- Holds a loose ring handle on the side of a thin metal bowl and lets it swing from hanging up to the bowl's rim, where it stops about 20 degrees short of upright.
- Datum: a point on the bowl's outer wall, 120 mm above its base. The wall's radius there is 119.5 mm, and it leans outward 4.3 degrees going up. It is 1.2 mm aluminium 3003-H14.
- The ring is 5 mm round rod, 37 mm across its centreline, already closed and painted when it arrives.
- A shoulder of the bowl overhangs the wall 10 mm above the datum.
- Load: 100 N upward through the ring.
- Surroundings: beside a charcoal fire, then washed. It is painted and baked together with the bowl.
- Quantity: 40,000 a year.

The ring comes closed, so the eye has to close round it. I make it from 2.5 mm aluminium 5052-H32 in a progressive die, which leaves an open hook. One more stroke curls the hook round the rod and bends the plate to radius 120 mm to lie on the wall.

The bore is 6 mm. Over the 7.5 mm width of the tongue, the ring's curve takes up 0.4 mm, so the 5 mm rod needs 5.4 mm and the rest is for paint and easy swinging. The curl runs 295 degrees and leaves a gap of about 0.7 mm, far too small for the rod.

At the root of the curl, 100 N on a 4.25 mm lever would give 54 MPa in a straight strip. The tight curve raises that to 68 at the inner face and the direct pull adds 5, which makes 73 MPa, against a yield of about 190. The plate widens to 22 mm and takes two 3 mm rivets, 10 mm apart and 10 mm below the bore's centre, to spread the pull over the thin wall. The knuckle rises 5.5 mm, clear of the shoulder.

CAD program (FreeCAD, mm):

```python
"""Handle eye. A riveted plate, curved to the wall, whose tongue is curled round the ring."""

import FreeCAD as App
import Part
from FreeCAD import Vector
from math import cos, degrees, radians, sin

SHEET = 1.2
EYE_T = 2.5
EYE_BORE = 6
EYE_W = 7.5
EYE_CURL = 295
PLATE_W, PLATE_TOP, PLATE_END, PLATE_CORNER = 22, 4, 22, 2  # top and end lie so far under the knuckle
PLATE_R = 120  # the plate is curved to lie on the wall
RIVET_HOLE = 3.2
RIVET_PITCH, RIVET_DROP = 10, 10
RIVET_GRIP = EYE_T + SHEET
KNUCKLE_X = EYE_T + EYE_BORE / 2
RIVET_TURN = degrees(RIVET_PITCH / 2 / PLATE_R)

X_AXIS = Vector(1, 0, 0)
Z_AXIS = Vector(0, 0, 1)
wall_centre = Vector(-PLATE_R, 0, 0)


def curl_point(r, angle):
    """Point on the knuckle, so many degrees along the curl from where it leaves the plate."""
    return Vector(KNUCKLE_X - r * cos(radians(angle)), 0, r * sin(radians(angle)))


inner = EYE_BORE / 2
outer = inner + EYE_T

back_end = Vector(0, 0, -PLATE_END)
back_top = Vector(0, 0, 0)
front_top = Vector(EYE_T, 0, 0)
front_end = Vector(EYE_T, 0, -PLATE_END)
outer_tip = curl_point(outer, EYE_CURL)
inner_tip = curl_point(inner, EYE_CURL)

profile = Part.Wire([
    Part.LineSegment(back_end, back_top).toShape(),
    Part.Arc(back_top, curl_point(outer, EYE_CURL / 2), outer_tip).toShape(),
    Part.LineSegment(outer_tip, inner_tip).toShape(),
    Part.Arc(inner_tip, curl_point(inner, EYE_CURL / 2), front_top).toShape(),
    Part.LineSegment(front_top, front_end).toShape(),
    Part.LineSegment(front_end, back_end).toShape(),
])
# the half turn puts the seam on the far side of the ring
curled_sheet = Part.Face(profile).revolve(wall_centre, Z_AXIS, 360).rotated(wall_centre, Z_AXIS, 180)

neck = Part.makeBox(2 * EYE_T, EYE_W, PLATE_END, Vector(-EYE_T, -EYE_W / 2, -PLATE_END))
eye = Part.makeBox(
    2 * EYE_T, PLATE_W, PLATE_END - PLATE_TOP, Vector(-EYE_T, -PLATE_W / 2, -PLATE_END)
)
eye = eye.fuse(neck).removeSplitter()
corners = [
    e for e in eye.Edges
    if e.BoundBox.XLength > EYE_T and e.CenterOfMass.z < -PLATE_TOP / 2
]
eye = eye.makeFillet(PLATE_CORNER, corners)
tongue = Part.makeBox(
    2 * PLATE_END, EYE_W, 2 * PLATE_END, Vector(-PLATE_END, -EYE_W / 2, -PLATE_END)
)  # the tongue's width
eye = eye.fuse(tongue).removeSplitter().common(curled_sheet)

rivet = Part.makeCylinder(
    RIVET_HOLE / 2, 2 * RIVET_GRIP, Vector(-RIVET_GRIP, 0, -RIVET_DROP), X_AXIS
)
for side in (-1, 1):
    eye = eye.cut(rivet.rotated(wall_centre, Z_AXIS, side * RIVET_TURN))

result = eye.removeSplitter()
Part.show(result)
```
